This deck spans a 660 x 460 mm shaft between four walls and carries a tote hoist; from its centre, x lengthwise, it rests on eight ledges with fixings at (±200, ±202) and (±302, ±185) mm. On it stand four spool blocks, fixed at x ±237, y ±92.9 and ±160.9, which slide 5 mm in y to tighten belts; a motor mount (-18, ±22), two braces (x -52, -162, -272; y ±55), a bearing stand (133, ±20), a cable reel (215, ±28), a 16 mm wide boxed sheave that hangs through from x -8 to 87, held at (42, ±20), and a sensor looking down at (282, 0), held at y ±11. Four tapes, 20 mm wide in x, pass at (±260, ±204) and load their blocks with up to 1.1 kN, and four buffers below at (±303, ±92) push up with 800 N each. Ledges, spool blocks, mount and stand take M6 screws, the braces M5, reel and sheave M4, the sensor M3; the buffers have M6 studs. 300 decks a year, used indoors.

The deck has to carry a hoist over an open shaft and let tapes, sheave and sensor through. At 300 a year I laser-cut and fold it from 4 mm 5052, which needs no tooling and bends without cracking.

The plate is 657 x 457 mm, 1.5 mm clear of each wall. Lips on all four sides, 40 mm high overall, stiffen it; they stop short of the corners, with reliefs at their ends. The spool blocks' outer screws stand 55 mm from the nearest ledge fixings, so much of the tape load crosses little free sheet.

The ledge holes are 8 mm for M6, so the deck can be shifted before it is tightened. The blocks' slots are 12 x 6.6 mm along y, which gives 5.4 mm of belt adjustment. The tape slots are 32 x 8 mm, 6 mm longer than the tape at each end. Reel, sheave, sensor and buffers screw into threads in the sheet, so they need no nuts.

The part in CadQuery (millimetres):

```python
"""Hoist deck."""

import cadquery as cq

TOTE_HALF = (325, 225)
TOTE_MOUTH = (300, 200)
CAVITY_X, CAVITY_Y = (half + 5 for half in TOTE_HALF)
CLEAR = {3: 3.4, 4: 4.5, 5: 5.5, 6: 6.6, 16: 17}
DECK_T = 4
DECK_LIP = 40
PAN_GAP = 1.5
PAN_HOLE = 8
LEDGE_REACH = 28
DECK_LEDGE_U = {"long": 200, "short": 185}
SENSOR_SCREWS = [(0, -11), (0, 11)]
TAPE_X = 260
TAPE_Y = 204
TAPE_W = 20
HOIST_BELT = dict(pitch=5, teeth=95, width=25, small=24, large=72, centres=110.9, back=1.17, land=0.57, depth=1.94, root=1.8)  # HTD 5M
SHAFT_Y = HOIST_BELT["centres"]
BLOCK_T = 16
BLOCK_FACE = 245
BLOCK_SCREW_Y = (-18, 50)
MOUNT_X, MOUNT_T, MOUNT_HALF, MOUNT_SCREW_Y = -24, 12, 50, (-22, 22)
CHEEK_T = 10
CHEEK_SCREW_X = (-40, -150, -260)
STAND_X, STAND_SCREW_Y = 127, (-20, 20)
REEL_X, REEL_SCREWS = 215, [(0, -28), (0, 28)]
SHEAVE_R = 42
SHEAVE_SCREWS = [(0, -20), (0, 20)]
HOME_SENSOR_AT = (282, 0)  # the sensor looks down through the deck here
BUFFER_STUD = (6, 18)
BUFFER_Y = 92
LATCH_X = TOTE_MOUTH[0] + 3
ON_BASE = (True, True, False)
CORNERS = [(1, 1), (-1, 1), (-1, -1), (1, -1)]


def shifted(points, x, y):
    return [(x + a, y + b) for a, b in points]


def flange(body, turn, edge, half, height, t):
    """Bends a flange up from a sheet on z = 0, at x = edge once turned, with reliefs at its ends."""
    r = t if t < 3 else 1.25 * t
    root, relief = edge - r - 2 * t, max(t, 2)
    gap = (
        cq.Workplane("XY")
        .box(edge + 1 - root, 2 * (half + relief), t, centered=(False, True, False))
        .translate((root, 0, 0))
        .rotate((0, 0, 0), (0, 0, 1), turn)
    )
    bend = (
        cq.Workplane("XZ")
        .moveTo(root, 0)
        .lineTo(edge - r - t, 0)
        .tangentArcPoint((edge, r + t), relative=False)
        .lineTo(edge, height)
        .lineTo(edge - t, height)
        .lineTo(edge - t, r + t)
        .tangentArcPoint((edge - r - t, t), relative=False)
        .lineTo(root, t)
        .close()
        .extrude(half, both=True)
        .rotate((0, 0, 0), (0, 0, 1), turn)
    )
    return body.cut(gap).union(bend)


def pan(half_x, half_y, height, t, short_x, short_y):
    """A sheet with four flanges, which end short of its corners."""
    body = cq.Workplane("XY").box(2 * half_x, 2 * half_y, t, centered=ON_BASE).edges("|Z").fillet(2)
    for turn in (0, 180):
        body = flange(body, turn, half_x, half_y - short_y, height, t)
        body = flange(body, turn + 90, half_y, half_x - short_x, height, t)
    return body


def block_screws():
    return [(a * (BLOCK_FACE - BLOCK_T / 2), b * (SHAFT_Y + y)) for a, b in CORNERS for y in BLOCK_SCREW_Y]


def deck_screws():
    return [(a * x, b * y) for a, b in CORNERS for x, y in ((DECK_LEDGE_U["long"], CAVITY_Y - LEDGE_REACH), (CAVITY_X - LEDGE_REACH, DECK_LEDGE_U["short"]))]


def mount_screws():
    return [(MOUNT_X + MOUNT_T / 2, y) for y in MOUNT_SCREW_Y]


def stand_screws():
    return [(STAND_X + MOUNT_T / 2, y) for y in STAND_SCREW_Y]


def cheek_screws():
    return [(MOUNT_X + MOUNT_T + x, s * (MOUNT_HALF + CHEEK_T / 2)) for x in CHEEK_SCREW_X for s in (-1, 1)]


def buffer_places():
    return [(a * LATCH_X, b * BUFFER_Y) for a, b in CORNERS]


sheave_slot = (
    cq.Workplane("XY")
    .box(2 * SHEAVE_R + 22, 18, DECK_T, centered=ON_BASE)
    .edges("|Z")
    .fillet(2)
    .translate((SHEAVE_R, 0, 0))
)

deck = pan(CAVITY_X - PAN_GAP, CAVITY_Y - PAN_GAP, DECK_LIP, DECK_T, 40, 30)
deck = (
    deck.pushPoints([(a * TAPE_X, b * TAPE_Y) for a, b in CORNERS])
    .slot2D(TAPE_W + 12, 8)
    .cutBlind(DECK_T)
    .pushPoints(block_screws())  # the bearing blocks slide out to tighten the belts
    .slot2D(12, CLEAR[6], 90)
    .cutBlind(DECK_T)
    .pushPoints(deck_screws())
    .circle(PAN_HOLE / 2)
    .cutBlind(DECK_T)
    .pushPoints(mount_screws() + stand_screws())
    .circle(CLEAR[6] / 2)
    .cutBlind(DECK_T)
    .pushPoints(cheek_screws())
    .circle(CLEAR[5] / 2)
    .cutBlind(DECK_T)
    .cut(sheave_slot)
    .pushPoints([HOME_SENSOR_AT])
    .circle(10 / 2)
    .cutBlind(DECK_T)
    .pushPoints(shifted(REEL_SCREWS, REEL_X, 0) + shifted(SHEAVE_SCREWS, SHEAVE_R, 0))
    .circle(4 / 2)
    .cutBlind(DECK_T)
    .pushPoints(buffer_places())
    .circle(BUFFER_STUD[0] / 2)
    .cutBlind(DECK_T)
    .pushPoints(shifted(SENSOR_SCREWS, *HOME_SENSOR_AT))
    .circle(3 / 2)
    .cutBlind(DECK_T)
)

result = deck
```
